A bench glue dispenser needs a removable top and sides for its tray, which is 222.6 mm wide, 330 deep and 82.8 high. Measured from the middle of the tray's front edge (x right, y back, z up from its underside), M3 threads sit in both its sides at y 11 and 319, z 50, and at y 60 and 270, z 10. An 8 mm spindle stands at x 0, y 107, up to z 110; round it a 12 mm hub turns up to z 85.7, and glue may drip there. A 25 mm column at x 78, y 302 stays standing when the part comes off, and two push keys with M16 threads sit at x 91, y 87 and 117. A 50 W supply inside on the left needs air, but its live terminals, from y 234 back, must stay out of reach. The part must take an earth lead with an M4 ring; 200 are needed a year.

The part is a U of 1.2 mm DC01 with two bends, 225 mm wide. At 200 a year a turret punch makes all the holes and also forms the raised cone, with one small forming tool instead of a press die. Powder coat follows, with the earth point masked.

The turning hub stands higher than a flat lid would, so the sheet rises 4.5 mm round the spindle. That leaves 1.6 mm over the hub and keeps spilt glue from running into the 13 mm hole.

The column's slot is 33 mm wide and open at the rear edge. The cover lifts over the spindle and then draws forward off the column.

The side holes are 4 mm for M3 screws, which takes up scatter in the bends. Fourteen slots of 24 x 3 mm in the left side cool the supply, and end 32 mm ahead of its terminals. A 4.5 mm hole on that side takes the earth screw.

The part in CadQuery (millimetres):

```python
"""Cover. x and y run as in the brief, but z = 0 is the flat lid's outside, 84 mm above the tray's underside."""

import cadquery as cq

CLEAR = {2.5: 2.9, 3: 3.4, 4: 4.5, 5: 5.5, 6: 6.6}
CASE_W, CASE_D, CASE_H = 225, 330, 85
SHEET, BEND_R = 1.2, 1.2
SKIRT = 1  # the cover's sides end below the tray
EAR_SCREWS, FLANGE_SCREWS, COVER_HOLE = [(11, 50), (CASE_D - 11, 50)], [(60, 10), (CASE_D - 60, 10)], 4  # (y, height)
SIDE_SCREWS = EAR_SCREWS + FLANGE_SCREWS
LID_KEY_THREAD = 16
PANEL_PLAY = 0.4
LID_KEYS_AT = [(91, 87), (91, 117)]
VENT, VENT_PITCH = (24, 3), 7
SIDE_VENTS = [(110 + k * VENT_PITCH, -50) for k in range(14)]  # in the cover's left side, well ahead of the mains terminals
COVER_EARTH_AT = (275, -25)
DIMPLE_D, DIMPLE_H, DIMPLE_R, SPINDLE_HOLE = 20, 4.5, 0.5, 13  # walls at 45 degrees
COLUMN_SLOT = 33
COLUMN_AT = (78, 302)
SPINDLE_Y = 107


def bent(width, height, radius):
    """A block as long as the case, standing on the cover's lower edge, with its upper long edges rounded."""
    return (
        cq.Workplane("XY", origin=(0, 0, -CASE_H))
        .box(width, CASE_D, height, centered=(True, False, False))
        .edges("|Y and >Z")
        .fillet(radius)
    )


def dimple(z):
    return cq.Workplane(
        obj=cq.Solid.makeCone(DIMPLE_D / 2 + DIMPLE_H, DIMPLE_D / 2, DIMPLE_H, pnt=cq.Vector(0, SPINDLE_Y, z))
    )


def rim(*heights):
    """Picks the dimple's round edges at these heights."""
    return lambda edge: (
        edge.geomType() == "CIRCLE"
        and edge.radius() > DIMPLE_D / 4
        and any(abs(edge.Center().z - z) < 0.01 for z in heights)
    )


cover = (
    bent(CASE_W, CASE_H, BEND_R + SHEET)
    .cut(bent(CASE_W - 2 * SHEET, CASE_H - SHEET, BEND_R))
    .union(dimple(0))
    .cut(dimple(-SHEET))
)
cover = cover.edges().filter(rim(-SHEET, DIMPLE_H)).fillet(DIMPLE_R + SHEET)
cover = cover.edges().filter(rim(0, DIMPLE_H - SHEET)).fillet(DIMPLE_R)

lid_holes = (
    cq.Workplane("XY")
    .pushPoints([(0, SPINDLE_Y)])
    .circle(SPINDLE_HOLE / 2)
    .pushPoints(LID_KEYS_AT)
    .circle((LID_KEY_THREAD + PANEL_PLAY) / 2)
    .pushPoints([(COLUMN_AT[0], CASE_D)])
    .slot2D(2 * (CASE_D - COLUMN_AT[1]) + COLUMN_SLOT, COLUMN_SLOT, 90)
    .extrude(2 * DIMPLE_H, both=True)
)
screw_holes = (
    cq.Workplane("YZ")
    .pushPoints([(y, SKIRT + height - CASE_H) for y, height in SIDE_SCREWS])
    .circle(COVER_HOLE / 2)
    .extrude(CASE_W / 2, both=True)
)
left_holes = (
    cq.Workplane("YZ")
    .workplane(offset=-CASE_W / 2)
    .pushPoints([COVER_EARTH_AT])
    .circle(CLEAR[4] / 2)
    .pushPoints(SIDE_VENTS)
    .slot2D(*VENT, 90)
    .extrude(SHEET)
)

result = cover.cut(lid_holes).cut(screw_holes).cut(left_holes)
```
